Design the barrel of a metering syringe. A PTFE-tipped plunger, driven from below by a screw, must move 250 µL in about 60 mm of stroke; the drive can go as far as 75 mm. One count of the drive is 6.7 µm, and we want each count well below 0.1 µL.

The upper end goes into a metal hub with a cup of 7.9 mm bore, where it is cemented and bears on a PTFE washer of 5.2 mm outside and 1.5 bore. Take that end as datum. At the top of its stroke the plunger's 4 mm tip starts 6 mm below the datum, and the button at the plunger's foot comes up to 86.5 mm below it. The tip must never leave the barrel.

Users look for bubbles. Liquids are water, methanol and acetonitrile, at 7 bar at most. 800 a year.

Users must see bubbles, the solvents must do no harm, and a PTFE tip needs a smooth, true bore. Precision-bore borosilicate tube offers all this as drawn. It is only cut to length, annealed and ground at its ends. Plain cut ends would stay sharp through the annealing, and could cut fingers and shave the tip as it goes in. So the inner and outer edges of both ends have a bevel of 0.2 mm. The upper end is ground flat and square for the washer, which bears on it from 2.7 to 5.2 mm diameter.

The bore follows from volume and stroke: 250 / 60 = 4.17 mm², so 2.3 mm, which has 4.15 mm². One count then moves 0.0067 x 4.15 = 0.028 µL. A 3 mm bore would need a shorter stroke, but every error of the drive would count 1.7 times as much.

The outside is 7.8 mm. That leaves 0.05 mm of cement all round in the hub, since glass shouldn't be pressed into metal, and a broad end face for the washer.

The length is 85.5 mm. The rising button stops 1 mm short of the glass. At the full 75 mm of drive travel the tip's lower edge is 81 mm down, so 4.3 mm of full bore and the bevel still lie below it.

The part in build123d (millimetres):

```python
"""Syringe barrel. Its lower end is on z = 0; the brief's datum, the upper end, is at z = BARREL_L."""

from build123d import *

BARREL_L = 85.5
BARREL_D = 7.8
BARREL_BORE = 2.3
BEVEL = 0.2  # ground on the inner and outer edges of both ends


def outline(points, r=0, corners=None):
    with BuildSketch() as shape:
        Polygon(*points, align=None)
        if r:
            fillet([shape.vertices().sort_by_distance((*points[k], 0))[0] for k in corners or range(len(points))], r)
    return shape.sketch


def turned(outside, inside=0):
    """A piece about z; inside is a bore's diameter or outline."""
    if not isinstance(inside, list):
        inside = [(inside / 2, outside[0][1]), (inside / 2, outside[-1][1])]
    with BuildPart() as part:
        revolve(Plane.XZ * outline(outside + inside[::-1]), Axis.Z)
    return part.part


d = BARREL_D
hole = BARREL_BORE
h = BARREL_L

result = turned(
    [(d / 2 - BEVEL, 0), (d / 2, BEVEL), (d / 2, h - BEVEL), (d / 2 - BEVEL, h)],
    [(hole / 2 + BEVEL, 0), (hole / 2, BEVEL), (hole / 2, h - BEVEL), (hole / 2 + BEVEL, h)])
```
